Design the fork that joins the wrist linkage of an orthosis to the plate on the back of the hand. Its datum is the hand pivot, 8 mm above a flat mounting face that offers two M3 threads in mid-width, 5.5 and 17 mm ahead. At the pivot the fork straddles a link 23.9 mm wide, which comes from behind and above, on bushes with a 4.5 mm barrel and 0.75 mm flange, with 0.3 mm of play each side. A second pin of 2.95 mm, 18 mm from the pivot and 47° above forward, carries a control link 1.65 mm off the middle. A wearer who leans on the device loads this pin with 270 N, and the pivot with as much the other way; sideways the fork sees 2 N m. Thirty a year, wiped daily.

Both pins need a support at each side and a flat foot under them, which is one U folded from sheet. Inside it must measure 23.9 + 2 × (0.75 + 0.3) = 26 mm; with 1.5 mm walls it is 29 mm wide.

The control link is slightly off centre, so one cheek takes about 151 of the 270 N. On a 2.95 mm pin in 1.5 mm sheet that is 34 MPa, which 5052-H32 bears easily.

Each cheek is a taut outline round both pins, with a 5 mm radius about each, drawn down to the foot. The force couple between the pins thus stays within the plane of the cheeks. The foot is 21 mm long and holds both screws, in 3.4 mm clearance holes.

The blank is laser-cut and folded. The bush seats and the second pin's holes are reamed in line afterwards, because the two cheeks must agree.

CAD program (build123d, mm):

```python
"""Clevis."""

import math
from build123d import *

SHEET, BEND_R = 1.5, 1.5
ARM_L = 18
FRONT_ARM_ANGLE = 59
HAND_ANGLE = 12
FLANGE = 10
OUTER_W = 29
BUSH_D = 4.5
CLEVIS_FRONT = 21
PIN_HOLE = 3
CARRIER_TOP = -8
CLEVIS_SCREWS = (5.5, 17)
M3_CLEAR = 3.4


def polar(length, angle):
    return Vector(length * math.cos(math.radians(angle)), 0, length * math.sin(math.radians(angle)))


def round_outline(*circles):
    """The face that a taut band makes round circles (x, y, radius), given anticlockwise."""
    spans = []
    for (x0, y0, r0), (x1, y1, r1) in zip(circles, circles[1:] + circles[:1]):
        out = math.atan2(y1 - y0, x1 - x0) - math.acos((r0 - r1) / math.hypot(x1 - x0, y1 - y0))
        spans.append([Vector(x + r * math.cos(out), y + r * math.sin(out)) for x, y, r in ((x0, y0, r0), (x1, y1, r1))])
    edges = [Edge.make_line(a, b) for a, b in spans]
    edges += [Edge.make_tangent_arc(b, b - a, c) for (a, b), (c, _) in zip(spans, spans[1:] + spans[:1]) if (c - b).length > 1e-6]
    return Face(Wire(edges))


CLEVIS_ARM = polar(ARM_L, FRONT_ARM_ANGLE - HAND_ANGLE)
TO_THUMB = Rot(-90, 0, 0)


def u_section(width, floor, height, thickness=SHEET, radius=BEND_R):
    """A channel's section in y and z: the outside of its web at floor, its flanges reaching to height."""
    with BuildSketch(mode=Mode.PRIVATE) as section:
        for inset, mode in ((0, Mode.ADD), (thickness, Mode.SUBTRACT)):
            with Locations((0, floor + math.copysign(100, height - floor))):
                RectangleRounded(width - 2 * inset, 200 - 2 * inset, radius + thickness - inset, mode=mode)
        with Locations((0, (floor + height) / 2)):
            Rectangle(2 * width, abs(height - floor), mode=Mode.INTERSECT)
    return section.sketch


def cheeks(outline, width, thickness=SHEET):
    """Both side plates of a channel, from their outline in x and z."""
    for y in (width / 2, thickness - width / 2):
        extrude(Plane.XZ.offset(-y) * outline, thickness, dir=(0, -1, 0))


def pin_holes(d, *points):
    with Locations(*[Pos(point) * TO_THUMB for point in points]):
        Cylinder(d / 2, 2 * OUTER_W, mode=Mode.SUBTRACT)


root, half = CARRIER_TOP + SHEET + BEND_R, FLANGE / 2
with BuildPart() as clevis:
    extrude(Plane.YZ * u_section(OUTER_W, CARRIER_TOP, root), CLEVIS_FRONT, dir=(1, 0, 0))
    cheeks(round_outline((0, 0, half), (CLEVIS_FRONT, root, 0), (CLEVIS_FRONT - 4, CLEVIS_ARM.Z, 4), (CLEVIS_ARM.X, CLEVIS_ARM.Z, half)), OUTER_W)
    pin_holes(BUSH_D, (0, 0, 0))
    pin_holes(PIN_HOLE, CLEVIS_ARM)
    with Locations(*[(x, 0, CARRIER_TOP) for x in CLEVIS_SCREWS]):
        Cylinder(M3_CLEAR / 2, 3 * SHEET, mode=Mode.SUBTRACT)

result = clevis.part
```
